- The job: carry one rail of an overhead carriage that runs out past its front support.
- Datum: the beam's front end, and the centreline of its top face. The beam is 3,950 long.
- Supports: two pads 130 wide and 340 long under it, centred 1,790 and 3,750 from the front end.
- Rail: flat bar 40 wide and 20 high on top, centred 45 to the left, from 510 to 3,240. It takes nine M6 countersunk screws at a pitch of 330, the first at 555, and must be lined up straight after all welding.
- Cross ties are bolted to pads 220 long, 204 high and 20 thick, which are welded on the left face, centred at 320 and 3,810. Stops and bearing seats are welded on top, and a plate with a vent on each end.
- Load: two wheels of 1.75 kN each, 760 apart, at worst 620 and 1,380 from the front end, and 0.6 kN from the front tie. The wheels may sink by 1 mm.
- Damp cellar; six a year.

The worst moment is over the front pad: 1.75 kN x (1.17 + 0.41) m plus 0.6 kN x 1.47 m, plus 0.56 kN m from the beam's own 36 kg/m, about 4.2 kN m. A rectangular tube 240 high, 160 wide and 6 thick has a section modulus near 307 cm³, so the stress is only 14 N/mm². Sinking is what counts. With both wheel loads put at the front wheel, the beam goes down 0.65 mm there, and the tie and the beam's own weight add about 0.2.

I take hollow section in S235, sawn to length and painted. It is closed, so it also resists the twist from a rail that lies 45 off centre. That offset brings the rail close to the left wall, which carries the wheels more directly than the middle of the top would.

Nine M6 threads in the 6 mm top wall hold the rail. They are not drilled beforehand: pads, stops and seats pull the beam when they are welded on. The rail is laid straight on the finished beam, and the holes are spotted through it, drilled and tapped.

The model, in CadQuery:

```python
"""Right beam. The origin lies 2,750 behind its front end and 120 under its top face; x points right, y to the rear and z up."""

import cadquery as cq

POST, WALL = 160, 6
RIGHT_X = 1260
BEAM_H = 240
BEAM_Y = (-2750, 1200)
TRAVEL = 1750
CAR_X, GAUGE = 285, 1860
RAIL_X = (CAR_X - GAUGE / 2, CAR_X + GAUGE / 2)
RAIL_Y = -TRAVEL / 2
RAIL_SCREWS = range(-1320, 1321, 330)


def bar(w, h, radius):
    """A solid bar over the length of the beam, with rounded long edges."""
    return (
        cq.Workplane("XZ", origin=(0, BEAM_Y[1], 0))
        .rect(w, h)
        .extrude(BEAM_Y[1] - BEAM_Y[0])
        .edges("|Y")
        .fillet(radius)
    )


def hollow(w, h, wall):
    """A rectangular tube; cold-formed corners have a radius of two walls."""
    return bar(w, h, 2 * wall).cut(bar(w - 2 * wall, h - 2 * wall, wall))


def beam(width, taps):
    holes = (
        cq.Workplane("XY", origin=(0, 0, BEAM_H / 2))
        .pushPoints(taps)
        .circle(6 / 2)
        .extrude(-WALL)
    )
    return hollow(width, BEAM_H, WALL).cut(holes)


def make_right_beam():
    return beam(POST, [(RAIL_X[1] - RIGHT_X, RAIL_Y + y) for y in RAIL_SCREWS])


result = make_right_beam()
```
